- Carries a robot's hand between two cheeks and houses the hand's drives.
- Datum: where roll and bend axes cross; x forward, y along the bend axis.
- Rear, x −345: roll reducer's output, twelve M10 on a 140 circle, 120 centring plate.
- Hand: turns ±120° about y, radius 110 at the axis, between y −76 and 120. Two rubber buffers, 50 × 25 with M8 studs, stop it at 121°.
- Bend reducer's output: face at y 120, sixteen M10 and an 8 mm dowel on a 143 circle, 110 centring cap.
- Bearing cartridges, 62 in diameter with six M5 on a 94 circle, seat at y −96, at x 0 and −275. Two 16 mm belts join them outside that, on pulleys 84 across. Midway, two rollers on eccentrics, held by one M5 screw, tighten them.
- At x −275 bevel gears run in grease between cartridge and a 35 mm bearing at y 60 to 71.
- Also: an M16 × 1.5 oil plug below the gears, and the bend axis's zero gauge on two M5 below the cheek at y 120.
- Peaks: 2.2 kN m roll, 2.1 bend; 16 kN on a buffer.
- 2,000 yearly; light.

The closed gear room, open fork and belt trough in one piece call for a casting. I choose A356, sand cast with cores and 1.5° draft, and mill the seats.

The cheeks do different work. The one at y 120 takes the bend reducer's torque. Its screw ring is 21 mm thick, and sixteen M10 at 40 kN with friction of 0.1 on 71.5 mm hold 4.6 kN m against 2.1. Each screw needs a hardened 20 mm washer, which presses on the casting with 180 MPa; the bare head would put 380 on it and sink in.

The far cheek carries bearings and belts. A floor takes both cartridges at y −96; it is 16 mm thick beside the hand and 38 at the bevel gears. A rim with walls of about 15 mm rises round it to y −140 and makes a belt trough, which a screwed cover can close. The trough's end radius of about 54 clears the pulleys' 42. Beside the belts' rollers there is less room, for the belt's teeth stand on them: with the eccentric turned fully out, the belt's back stands 21.4 + 26 + 4.5 = 51.9 from the middle, and clears the wall by nearly 2 mm. That is why the rollers' seat and thread lie at z 18.4; 3.5 mm further out, the back would come to 55.4, over 1 mm into the wall. The take-up is 0.2 to 0.9 mm.

Behind the fork's mouth the section closes round the bevel gears' room, where the twelve M10 threads go 23 deep. The two buffers sit on lands in the mouth, directly in front of that closed part.

CAD program (build123d, mm):

```python
"""Wrist fork."""

from collections import namedtuple
from math import acos, cos, radians, sin, tan
from build123d import *

ARM_LENGTH = 1000
RANGE = dict(A1=(-185, 185), A2=(-40, 93), A3=(-210, 58), A4=(-350, 350), A5=(-120, 120), A6=(-350, 350))
OVERRUN = 2  # the controller limits every axis; A1, A2 and A3 meet their buffers so far beyond, and A5 half as far
LEAD = 1  # lead-in of spigots and their bores
PRESS = 0.02  # starts the circlip groove's cutter just inside the bearing's bore, which itself is a plain 35
POINT = 140  # drill point
X, Y, Z = Vector(1, 0, 0), Vector(0, 1, 0), Vector(0, 0, 1)
Holes = namedtuple("Holes", "place points d depth tapped fine", defaults=[False, 0])  # they run along -z of their place; fine: a fine thread's pitch
CLEARANCE = {3: 3.4, 4: 4.5, 5: 5.5, 6: 6.6, 8: 9, 10: 11, 12: 13.5, 16: 17.5}
PITCH = {3: 0.5, 4: 0.7, 5: 0.8, 6: 1, 8: 1.25, 10: 1.5, 12: 1.75, 16: 2, 20: 2.5}


def on(origin, z=Z, x=None):
    """A place with its z and x along these ways."""
    return Location(Plane(origin, x_dir=x if x is not None else Y if abs(Vector(z).X) > 0.99 else X, z_dir=z))


def polar(r, angle):
    return r * cos(radians(angle)), r * sin(radians(angle))


def spaced(count, first=0):
    return tuple(first + 360 * k / count for k in range(count))


def mirrored(*angles):
    return (*angles, *(-a for a in angles[::-1]))


def circle(d, angles):
    return tuple(polar(d / 2, a) for a in angles)


def buffer_tap(buffer, seat):
    return Holes(seat, CENTRE, buffer.thread, buffer.stud + 3, True)


CENTRE = ((0, 0),)
ALONG_X, ALONG_Y = on((0, 0, 0), X), on((0, 0, 0), Y)
Reducer = namedtuple("Reducer", "name ratio kg flange_d flange_t body_d back nose out_d out_z case_screw case_points out_screw out_points input_d pilot_d")
A4_GEAR = Reducer("hollow cycloidal reducer 1200 N m, 121:1, splined input on ball bearings", 121, 14, 221, 22, 184, 40, 24, 166, 40, 8, circle(202, (0, *mirrored(18, 36, 54, 72, 108, 124, 140))), 10, circle(140, spaced(12, 15)), 62, 120)
A5_GEAR = Reducer("cycloidal reducer 1200 N m, 121:1", 121, 14, 221, 22, 184, 24, 56, 166, 58, 8, circle(202, mirrored(32, 64, 96, 128, 160)), 10, circle(143, spaced(16, 11.25)), 28, 110)
DOWEL_D = 8
A5_DOWEL = circle(143, [90])
Holder = namedtuple("Holder", "points reach")  # a gauge's holder: its screws, seen from the gauge, and from the gauge's seat to the track
GAUGE_ARM = Holder(((-30, -9), (-30, 9)), 23)
Bearing = namedtuple("Bearing", "name bore outside width inner grams")
B6202 = Bearing("ball bearing 6202-2RS", 15, 35, 11, 21.4, 45)
B62205 = Bearing("ball bearing 62205-2RS", 25, 52, 18, 34, 150)
Clip = namedtuple("Clip", "groove inside t")
CIRCLIPS = {32: Clip(33.7, 27.3, 1.2), 35: Clip(37, 30, 1.5), 47: Clip(49.5, 40.7, 1.75), 62: Clip(65, 54, 2)}  # DIN 472, by the bore
Buffer = namedtuple("Buffer", "d length thread stud")
A5_BUFFER = Buffer(50, 25, 8, 12)
Mitre = namedtuple("Mitre", "teeth bore hub_d front back")  # front, back: ends of the bore, from the apex
A5_WHEEL = Mitre(32, 15, 44, 40, 60)
A4_SEAT_X = 615
FORK_REAR_X = A4_SEAT_X + A4_GEAR.out_z - ARM_LENGTH
FORK_ROWS = ((-332, -90, 90, 90, 86, 86), (-285, -90, 88, 90, 84, 84), (-245, -94, 96, 91, 72, 66), (-205, -96, 122, 93, 56, 26),
             (-150, -84, 138, 94, 44, 16), (-85, -66, 149, 94, 40, 12), (0, -60, 149, 94, 40, 12))  # x, far side, near side, half height, corner radii
FORK_NECK_R, FORK_BORE = 93, 114
CHEEK_R, CHEEK_Y0, CHEEK_Y1, RING_D, RING_Y = 95, 120, 153, 170, 141
FAR_Y, CROTCH_X, BELT_FLOOR_Y, BELT_RIM_Y, BELT_CASE_R, BELT_ROOM_R = -80, -188, -96, -140, 69, 54
CROSS_X = -275  # for belts AT10-800
CAP_Y = 93
CAP_BORE = 72
CAP_SEAT_D = 85
COVER_SCREW_R = 61.5
CARTRIDGE_D, CARTRIDGE_FLANGE_D, CARTRIDGE_FLANGE_T = 62, 103, 6
CARTRIDGE_POINTS = circle(94, spaced(6))
CROSS_AXES = [on((x, 0, 0), -Y) for x in (CROSS_X, 0)]
A4_OUT_TAPS = Holes(on((FORK_REAR_X, 0, 0), -X), A4_GEAR.out_points, 10, 23, True)
A5_OUT_HOLES = Holes(on((0, RING_Y, 0), Y), A5_GEAR.out_points, CLEARANCE[10], RING_Y - CHEEK_Y0)
A5_DOWEL_HOLE = A5_OUT_HOLES._replace(points=A5_DOWEL, d=DOWEL_D)
CARTRIDGE_TAPS = Holes(on((0, BELT_FLOOR_Y, 0), -Y), tuple((x + u, v) for x in (CROSS_X, 0) for u, v in CARTRIDGE_POINTS), 5, 10, True)
COVER_POINTS = (*circle(2 * COVER_SCREW_R, (-30, 30)), *((CROSS_X + u, v) for u, v in circle(2 * COVER_SCREW_R, (150, 210))),
                *((CROSS_X * k / 3, s * COVER_SCREW_R) for k in range(4) for s in (1, -1)))
COVER_TAPS = Holes(on((0, BELT_RIM_Y, 0), -Y), COVER_POINTS, 5, 12, True)
A5_GAUGE_TAPS = Holes(on((0, 112, -107), -Z, -Y), GAUGE_ARM.points, 5, 10, True)
FORK_OIL_TAP = Holes(on((-262, 0, -96), -Z), CENTRE, 16, 26, True, 1.5)
HAND_R = 97
LABEL_RISE = 2
A5_BUFFER_TAPS = [buffer_tap(A5_BUFFER, Rot(0, side * (RANGE["A5"][1] + OVERRUN / 2), 0) * on((131, 0, -side * (HAND_R + LABEL_RISE * (side < 0) + A5_BUFFER.length)), Z * side)) for side in (1, -1)]
PULLEY_D = 77.75
PULLEY_L = 26
PULLEY_BOSS = 5
Pulley = namedtuple("Pulley", "bore hub bearing")  # a pulley on a tube has a longer hub, and holds the bearing of the shaft inside that tube
PULLEY_25 = Pulley(25, 3, B6202)
BELT_Z = (PULLEY_BOSS + PULLEY_L) / 2
INNER_PULLEY_Y = CARTRIDGE_FLANGE_T - BELT_FLOOR_Y + PULLEY_25.hub
IDLER_LIFT, IDLER_THROW = 5.5, 3  # a roller on an eccentric lifts one strand of each wrist belt, and so, with the belt's 2.5 mm teeth standing on it, takes up 0.2 to 0.9 mm of its length; fully out, the belt's back clears the trough's wall by nearly 2
IDLER_FOOT = PULLEY_L - B62205.width
IDLER_SEAT_D = 34
IDLER = on((CROSS_X / 2, IDLER_FOOT + B62205.width / 2 - INNER_PULLEY_Y - BELT_Z, (PULLEY_D - B62205.outside) / 2 + IDLER_LIFT), -Y)
IDLER_TAP = Holes(IDLER, ((IDLER_THROW, 0),), 5, 15, True)


def outline(points):
    """A face through (x, y) or (x, y, corner radius)."""
    corners = []
    for before, here, after in zip((points[-1], *points), points, (*points[1:], points[0])):
        p = Vector(here[:2])
        if len(here) < 3 or not here[2]:
            corners.append([p])
            continue
        u, v = (Vector(before[:2]) - p).normalized(), (Vector(after[:2]) - p).normalized()
        half = acos(u.dot(v)) / 2
        corners.append([p + u * (here[2] / tan(half)), p + (u + v).normalized() * (here[2] / sin(half) - here[2]), p + v * (here[2] / tan(half))])
    edges = []
    for corner, following in zip(corners, (*corners[1:], corners[0])):
        if len(corner) == 3:
            edges.append(Edge.make_three_point_arc(*corner))
        if (corner[-1] - following[0]).length > 1e-6:
            edges.append(Edge.make_line(corner[-1], following[0]))
    face = Face(Wire(edges))
    return face if face.normal_at().Z > 0 else -face


def oblong(x0, x1, y0, y1, r=0):
    return outline([(x0, y0, r), (x1, y0, r), (x1, y1, r), (x0, y1, r)])


def disc(d, centre=(0, 0)):
    return Pos(centre) * Face(Wire.make_circle(d / 2))


def pad(sketch, z0, z1, place=Location(), mode=Mode.ADD):
    """Extrudes a sketch from z0 to z1 of a place."""
    return extrude(place * Pos(0, 0, z0) * sketch, z1 - z0, dir=Plane(place).z_dir, mode=mode)


def spin(profile, place=Location(), mode=Mode.ADD):
    """Revolves (r, z) or (r, z, corner radius) about z of a place."""
    return revolve(place * (Plane.XZ * outline(profile)), Axis(place.position, Plane(place).z_dir), mode=mode)


def boss(d, height, place, draft=5, edge=2):
    """A cast boss whose top lies on the place."""
    spin([(0, 0), (d / 2, 0, edge), (d / 2 + height * tan(radians(draft)), -height), (0, -height)], place)


def steps(*bores, lead=LEAD):
    """The profile of a stepped bore (diameter, depth) under z = 0, with a lead-in at each step."""
    profile, top = [(0, 0)], 0
    for d, depth in bores:
        profile += [(d / 2 + lead, -top), (d / 2, -top - lead), (d / 2, -depth)]
        top = depth
    return profile + [(0, -top)]


def bearing_seat(bearing):
    return bearing.outside - PRESS


def pitch_of(holes):
    return holes.fine or PITCH[holes.d]


def tap_drill(holes):
    return round(holes.d - pitch_of(holes) + 0.01, 1)


def pilot_depth(holes):
    """How deep the full diameter of the drill goes."""
    return holes.depth + (2.5 * pitch_of(holes) if holes.tapped else 0)


def places(holes, lift=0):
    return [holes.place * Pos(x, y, lift) for x, y in holes.points]


def drill(*patterns, through=False):
    """Cuts holes; a blind one ends in the drill's point, and a thread has its pilot under it."""
    tools = []
    for h in patterns:
        r = (tap_drill(h) if h.tapped else h.d) / 2
        end = [(0, -h.depth)] if through else [(r, -h.depth)] * h.tapped + [(r, -pilot_depth(h)), (0, -pilot_depth(h) - r / tan(radians(POINT / 2)))]
        tool = Solid.revolve(Plane.XZ * outline([(0, 1), (h.d / 2, 1), (h.d / 2, -h.depth), *end]), 360, Axis.Z)
        tools += [p * tool for p in places(h)]
    add(tools, mode=Mode.SUBTRACT)


def clip_groove(bearing, z, way=1):
    """The groove for the circlip that follows a bearing's face at z, as a part of its bore's profile."""
    r, clip = bearing_seat(bearing) / 2, CIRCLIPS[bearing.outside]
    return [(r, z), (clip.groove / 2, z), (clip.groove / 2, z + way * (clip.t + 0.1)), (r, z + way * (clip.t + 0.1))]


def eased(rows, count):
    """Rows at even steps, on curves that pass through the given ones without overshooting."""
    rates = [[(v - u) / (b[0] - a[0]) for u, v in zip(a, b)] for a, b in zip(rows, rows[1:])]
    slopes = [rates[0], *([2 * p * q / (p + q) if p * q > 0 else 0 for p, q in zip(a, b)] for a, b in zip(rates, rates[1:])), rates[-1]]
    for i in range(count):
        x = rows[0][0] + (rows[-1][0] - rows[0][0]) * i / (count - 1)
        k = max(j for j in range(len(rows) - 1) if rows[j][0] <= x)
        h = rows[k + 1][0] - rows[k][0]
        t = (x - rows[k][0]) / h
        yield [(1 + 2 * t) * (1 - t) ** 2 * a + t * (1 - t) ** 2 * h * p + t * t * (3 - 2 * t) * b + t * t * (t - 1) * h * q for a, b, p, q in zip(rows[k], rows[k + 1], slopes[k], slopes[k + 1])]


DRAFT = tan(radians(1.5))


def fork_section(x, far, near, half, far_r, near_r):
    top = [(near, half - near * DRAFT, near_r), (0, half), (far, half + far * DRAFT, far_r)]
    return on((x, 0, 0), X) * outline(top + [(p[0], -p[1], *p[2:]) for p in top[::-1]])


def belt_outline(r):
    return oblong(CROSS_X - r, r, -r, r, r)


def fork_outside(stock=0):
    with BuildPart() as fork:
        loft([fork_section(*row) for row in eased(FORK_ROWS, 14)])
        spin([(0, FORK_REAR_X - stock), (FORK_NECK_R, FORK_REAR_X - stock), (FORK_NECK_R, -322, 6), (FORK_NECK_R - 12, -308), (0, -308)], ALONG_X)
        spin([(0, CHEEK_Y0 - 8), (CHEEK_R + 1, CHEEK_Y0 - 8), (CHEEK_R, CHEEK_Y1, 7), (0, CHEEK_Y1)], ALONG_Y)
        loft([on((0, y, 0), -Y) * belt_outline(BELT_CASE_R - (BELT_FLOOR_Y - y) * DRAFT) for y in (-60, BELT_RIM_Y - stock)])
        boss(90, 30, on((CROSS_X, CAP_Y, 0), Y), 10)
        seat = -A5_GAUGE_TAPS.place.position.Z
        loft([on((0, y, 0), Y) * oblong(-half, half, CHEEK_R - 12, seat + more) for y, half, more in ((CHEEK_Y0, 19, stock), (CHEEK_Y1 - 3, 18, stock / 2))])
        boss(30, 14, FORK_OIL_TAP.place)
    return fork.part


def fork_gap(stock=0):
    """The room in which the swing housing turns."""
    near = CHEEK_Y0 + 2
    with BuildPart() as gap:
        pad(outline([(130, FAR_Y), (130, near), (-118, near, 40), (CROTCH_X, 52, 40), (CROTCH_X, FAR_Y, 36)]), -120, 120)
        pad(disc(A5_GEAR.out_d + 4), CHEEK_Y0 - stock, near + 1, ALONG_Y, Mode.SUBTRACT)
        for tap in A5_BUFFER_TAPS:
            pad(disc(A5_BUFFER.d + 2), -40, 0, tap.place, Mode.SUBTRACT)
    return gap.part


def belt_room(stock=0):
    with BuildPart() as room:
        loft([on((0, y, 0), -Y) * belt_outline(r) for y, r in ((BELT_FLOOR_Y + 2, BELT_ROOM_R - 1), (BELT_RIM_Y - 6, BELT_ROOM_R + 1))])
        for place, d in (*((axis * Pos(0, 0, -BELT_FLOOR_Y), CARTRIDGE_FLANGE_D) for axis in CROSS_AXES), (IDLER, IDLER_SEAT_D)):
            spin([(0, stock), (d / 2 - stock / 16, stock), (d / 2 + 0.7, -11), (0, -11)], place, Mode.SUBTRACT)
    return room.part


def fork_room():
    """The bevel gears' room"""
    with BuildPart() as room:
        pad(disc(FORK_BORE), FORK_REAR_X - 8, -300, ALONG_X)
        pad(oblong(-58, 58, -72, 72, 36), -312, CROTCH_X - 18, ALONG_X)
    return room.part


CAP_BORES = ((CAP_BORE, 12), (B6202.outside, CAP_Y - 56))
RING_BORES = ((RING_D, CHEEK_Y1 - RING_Y), (A5_GEAR.pilot_d, CHEEK_Y1 - CHEEK_Y0 + 1))
NECK_PLATE_BORE = (A4_GEAR.pilot_d, 10)
CARTRIDGE_BORE = (CARTRIDGE_D, -BELT_FLOOR_Y - 54)

with BuildPart() as fork:
    add(fork_outside())
    for room in (fork_gap(), belt_room(), fork_room()):
        add(room, mode=Mode.SUBTRACT)
    spin(steps(NECK_PLATE_BORE), A4_OUT_TAPS.place, Mode.SUBTRACT)
    spin(steps(*RING_BORES), on((0, CHEEK_Y1, 0), Y), Mode.SUBTRACT)
    pad(disc(CAP_SEAT_D, (CROSS_X, 0)), CAP_Y, CAP_Y + 14, ALONG_Y, Mode.SUBTRACT)
    spin(steps(*CAP_BORES), on((CROSS_X, CAP_Y, 0), Y), Mode.SUBTRACT)
    spin(clip_groove(B6202, A5_WHEEL.back + B6202.width), on((CROSS_X, 0, 0), Y), Mode.SUBTRACT)
    for place in CROSS_AXES:
        spin(steps(CARTRIDGE_BORE), place * Pos(0, 0, -BELT_FLOOR_Y), Mode.SUBTRACT)
    drill(A5_OUT_HOLES, A5_DOWEL_HOLE, FORK_OIL_TAP, through=True)
    drill(A4_OUT_TAPS, CARTRIDGE_TAPS, COVER_TAPS, IDLER_TAP, A5_GAUGE_TAPS, *A5_BUFFER_TAPS)

result = fork.part
```
